A robot's rear wheel hangs on an arm that swings 4°, and this pin is the arm's pivot. It stands on the flat inner face of a 3 mm frame wall, z = 0, where a 4.5 mm hole is countersunk from the outside for an M4 screw that reaches 9 mm inward. The arm turns on a dry polymer bush of 10 mm nominal bore, from z 0 to 15; pressed in and damp, its bore can shrink to 9.94 mm. The bush is 12 mm across outside, and the arm's face is level with its end. The pin must keep the arm from sliding off and bear 2 N m of tilting from the wheel. Two are needed a year, for dry rooms.

The bush runs dry, so the pin needs a smooth surface that doesn't rust. I turn it from 303 stainless steel, with journal, seating end and thread in one chucking, so that the end is square to the journal.

The journal is 9.9 mm across. A full 10 mm pin would seize in a bush that has shrunk to 9.94; this one still has 0.04 mm of play, and 0.1 mm in a fresh bush.

It is 15.2 mm long under the head, which leaves the arm 0.2 mm of end play when the screw is tight. The head is 14 mm across and 1.5 mm thick, wider than the 12 mm bush, so it holds the arm itself.

The M4 thread is 11 mm deep for the screw's 9. The seating face is a ring, 8.9 mm across outside, round the wall's 4.5 mm hole. At about 2.5 kN of preload it stays closed up to 2500 × (8.9² + 4.5²)/(8 × 8.9) = 3490 N mm, or 3.5 N m, above the 2 asked.

A plain round head would give nothing to hold the pin by, while the screw's thread drags it round with about 1 N m. So I mill a screwdriver slot right across the head, 2 mm wide and 1 mm deep. It leaves 0.5 mm of the head's thickness under it, and 2 mm of steel above the point of the drilled hole.

The part in OpenSCAD (millimetres):

```openscad
// Arm pin. A countersunk screw draws its end against the frame wall at z = 0; its head keeps the arm on.

$fn = 96;
eps = 0.01;

PITCH = [[2, 0.4], [3, 0.5], [4, 0.7], [5, 0.8], [6, 1], [8, 1.25]];
POINT = 140;  // drill point
EDGE = 0.5;  // lead-in chamfers
ARM_T = 14;
ARM_BUSH_FLANGE = 1;
ARM_PIN_D = 9.9;  // it keeps its play when the bush is pressed in and swells
ARM_PIN_L = ARM_BUSH_FLANGE + ARM_T + 0.2;
ARM_PIN_HEAD_D = 14;
ARM_PIN_HEAD = 1.5;
ARM_PIN_THREAD = 11;
ARM_PIN_SLOT_W = 2;  // a screwdriver holds the pin here while its screw is turned
ARM_PIN_SLOT = 1;

function tap_drill(d) = round(10 * (d - lookup(d, PITCH))) / 10;
function drilled_depth(d, thread) = thread + 3 * lookup(d, PITCH);
function point_of(d) = d / 2 / tan(POINT / 2);

// A drilled hole with its point, down from z = 0.
module blind_hole(d, depth) {
    rotate_extrude()
        polygon([[0, -depth - point_of(d)], [d / 2, -depth], [d / 2, eps], [0, eps]]);
}

module tapped_hole(d, thread) {
    translate([0, 0, -thread])
        cylinder(d = d, h = thread + eps);
    blind_hole(tap_drill(d), drilled_depth(d, thread));
}

journal = ARM_PIN_D / 2;
head = ARM_PIN_HEAD_D / 2;
top = ARM_PIN_L + ARM_PIN_HEAD;

module pin() {
    difference() {
        rotate_extrude()
            polygon([
                [0, 0], [journal - EDGE, 0], [journal, EDGE], [journal, ARM_PIN_L],
                [head, ARM_PIN_L], [head, top], [0, top]
            ]);
        rotate([180, 0, 0])
            tapped_hole(4, ARM_PIN_THREAD);
        // right across the head
        translate([-ARM_PIN_HEAD_D, -ARM_PIN_SLOT_W / 2, top - ARM_PIN_SLOT])
            cube([2 * ARM_PIN_HEAD_D, ARM_PIN_SLOT_W, ARM_PIN_SLOT + eps]);
    }
}

pin();
```
